- Locks one of two lever hubs in a latch by moving 3 mm across the door; the bolt's movement must push it back.
- Datum: spindle axis, middle of the door; x away from the door's edge, y across, z up.
- Case walls: y 6.5 to 7.5, both sides. Windows 6.2 mm high guide it between x -22.9 and -17.3.
- Hub cams: y 3.4 to 6.4, both sides, with notches 6.3 mm high, floor at x -13.7, rim radius 17.
- Bolt stem's nose: 3 mm, tapering at 30 degrees a side to a point 1 mm across; tip at x -23.1, moving 12.2 mm along the axis.
- Push pin: M3, 4.8 mm shoulder, at x -20, seated at y 10.5. It must fit either end, with a DIN 6799 size 5 clip on the other against the wall.
- Detent: spring strip from above, rounded to 1.75 mm.
- Locked torque 13.6 N m.
- 50,000 a year.

Torque of 13.6 N m at about 15.4 mm radius puts 880 N on this small bar, so it is 42CrMo4, metal injection moulded and toughened, with threads tapped afterwards.

The body is 5.4 x 6 mm and 21 mm long. A tooth, 5.4 mm wide, reaches x -14. At rest it clears both cams by 0.7 mm; after 3 mm it stands 2.3 mm in one of them. The hollow tooth still has about 20 mm² in shear, or 44 MPa on average.

A funnel faces the stem, 8 mm wide, closing at 30 degrees a side to a 3.5 mm throat. With the shuttle 3 mm off centre, the nose's tip still lands inside the mouth and wedges it back. The throat runs right through, so the nose can pass.

Both ends have M3 threads and clip grooves, so the pin fits either. A lug 7 mm wide below meets the case wall after 3 mm. Three grooves on top, 3 mm apart, hold each position. At the clip grooves the wall round the thread is only 1.0 mm.

The model, in CadQuery:

```python
"""Shuttle. Drawn unlocked. Pushed either way, its tooth enters the cam on the far side; the pin goes in one end and the E-clip on the other."""

from math import radians, tan
import cadquery as cq

LOCK = 3
DRAFT = 1.5
FINE_DRAFT = 0.6
PLAY = 0.1  # a side, between cast and stamped pieces
PIN_X = -20
SHEET = 1
CORNER = 0.5
CASE_W = 15
INSIDE = CASE_W / 2 - SHEET
RAMP = 30
CAM_Y = 3.4
SHUTTLE_X, SHUTTLE_H, SHUTTLE_LUG = (-22.8, -17.4), 6, 1.5
TOOTH_X, TOOTH_GAP, TOOTH_LEAD = -14, 0.7, 0.5
FUNNEL_W, THROAT = 8, 3.5
E_CLIP_D = 5
E_CLIP_OUTSIDE = 11
E_GROOVE_W = 0.75
LEAF_T = 0.25
LEAF_BEND = 1.5
DETENT = 0.3
SHUTTLE_Y = CASE_W / 2 + LOCK
PIN_THREAD = 3
PIN_PITCH = 0.5
PIN_TAPPED = 5.5
PIN_DRILLED = 6.5
PIN_SINK = 3.6


def slope(depth, angle=DRAFT):
    return depth * tan(radians(angle))


def make_funnel():
    """The hollow of the shuttle, in which the stem's nose wedges it to the middle."""
    throat = SHUTTLE_X[0] + (FUNNEL_W - THROAT) / 2 / tan(radians(RAMP))
    sections = []
    for x, width in ((SHUTTLE_X[0], FUNNEL_W), (throat, THROAT), (TOOTH_X, THROAT - PLAY)):
        height = THROAT + 2 * slope(throat - x, FINE_DRAFT)
        section = cq.Sketch().rect(width, height).vertices().fillet(CORNER)
        sections.append(section.moved(cq.Location(cq.Vector(0, 0, x))))
    return cq.Workplane("YZ").placeSketch(*sections).loft(ruled=True)


tapped = True

depth = SHUTTLE_X[1] - SHUTTLE_X[0]
front = cq.Vector(SHUTTLE_X[0], 0, 0)
back = cq.Vector(SHUTTLE_X[1], 0, 0)

shuttle = cq.Workplane("YZ", origin=front).rect(2 * SHUTTLE_Y, SHUTTLE_H).extrude(depth)
for y in (-LOCK, 0, LOCK):  # detent grooves
    shuttle = shuttle.cut(
        cq.Workplane("YZ", origin=front)
        .moveTo(y, SHUTTLE_H / 2 - DETENT + LEAF_BEND + LEAF_T)
        .circle(LEAF_BEND + LEAF_T)
        .extrude(depth)
    )

tooth = (
    cq.Workplane("YZ", origin=back)
    .rect(2 * (CAM_Y - TOOTH_GAP), SHUTTLE_H)
    .extrude(TOOTH_X - SHUTTLE_X[1])
    .edges("|X")
    .chamfer(TOOTH_LEAD)
)

# The lug meets the case when the tooth is home
lug = cq.Workplane("XY", origin=(sum(SHUTTLE_X) / 2, 0, -SHUTTLE_H / 2 - SHUTTLE_LUG)).box(
    depth - 1, 2 * (INSIDE - LOCK), SHUTTLE_LUG, centered=(True, True, False)
)

shuttle = shuttle.union(tooth).union(lug).cut(make_funnel())

for plane in ("XZ", "ZX"):
    end = cq.Workplane(plane, origin=(PIN_X, 0, 0))
    groove = (
        end.workplane(offset=CASE_W / 2)
        .circle(E_CLIP_OUTSIDE / 2)
        .circle(E_CLIP_D / 2)
        .extrude(E_GROOVE_W)
    )
    shuttle = shuttle.cut(groove)
    if tapped:
        face = end.workplane(offset=SHUTTLE_Y)
        shuttle = (
            shuttle.copyWorkplane(face)
            .pushPoints([(0, 0)])
            .cskHole(PIN_THREAD, PIN_SINK, 90, depth=PIN_TAPPED)
            .copyWorkplane(face)
            .pushPoints([(0, 0)])
            .hole(PIN_THREAD - PIN_PITCH, PIN_DRILLED)
        )

result = shuttle
```
